A track roller hangs under a trolley plate on this axle. From the roller's free face upward the axle passes the roller (12 mm bore, 19 mm wide, inner ring 20 mm across), a steel bush (12.1 mm bore) that spaces it 12.5 mm from the plate, the 12 mm plate and a 6 mm washer, and ends in an M12 lock nut 14.4 mm high, tightened to 35 N m. In a crash the roller brings 1,200 N sideways and 500 N along the axle, the latter at 18 mm radius; below the roller only 14 mm is free, spatter flies about, and 2,400 axles are needed a year.

Tightening loads this axle more than the roller does. At 35 N m the nut pulls with about 35/(0.2 x 0.012), or 14.6 kN, which is 173 MPa on the M12 thread's stress area. C45 bears that, and it is turned and threaded straight from 17 mm hexagon bar.

The hexagon itself is the head. It is 5 mm high to suit the room below, and its corners stay inside the 20 mm inner ring, so it clamps that ring alone.

The shank is 12 mm to h7, for a close fit in the roller. It is 65.5 mm long. The stack takes 49.5 mm and the nut 14.4, so 1.6 mm shows beyond the nut. The thread covers the last 22 mm and begins level with the plate's top; roller, bush and plate all have plain shank inside.

In a crash the roller bends the joint under the plate with 1.2 x 22 + 0.5 x 18, about 35 N m. The nut's 14.6 kN keeps roller, bush and plate pressed together, so the whole stack takes that and not the shank alone.

The model, in FreeCAD:

```python
"""Trolley axle."""

import math

import FreeCAD as App
import Part
from FreeCAD import Vector

ROLLER_W = 19
ROLLER_BORE = 12
BUSH_H = 12.5
AXLE_AF = 17
AXLE_HEAD = 5
AXLE_TAIL = 22
PLATE_T = 12


def hexagon(flats, z=0):
    radius = flats / 2 / math.cos(math.radians(30))
    points = [
        Vector(radius * math.cos(math.radians(a)), radius * math.sin(math.radians(a)), z)
        for a in range(0, 360, 60)
    ]
    return Part.Face(Part.makePolygon(points + points[:1]))


Y_AXLE_L = ROLLER_W + BUSH_H + PLATE_T + AXLE_TAIL
length = Y_AXLE_L

r = ROLLER_BORE / 2
head = hexagon(AXLE_AF, -AXLE_HEAD).extrude(Vector(0, 0, AXLE_HEAD))
shank = Part.makeCylinder(r, length - 1.2)
tip = Part.makeCone(r, r - 1.2, 1.2, Vector(0, 0, length - 1.2))
axle = head.multiFuse([shank, tip]).removeSplitter()

result = axle
Part.show(result)
```
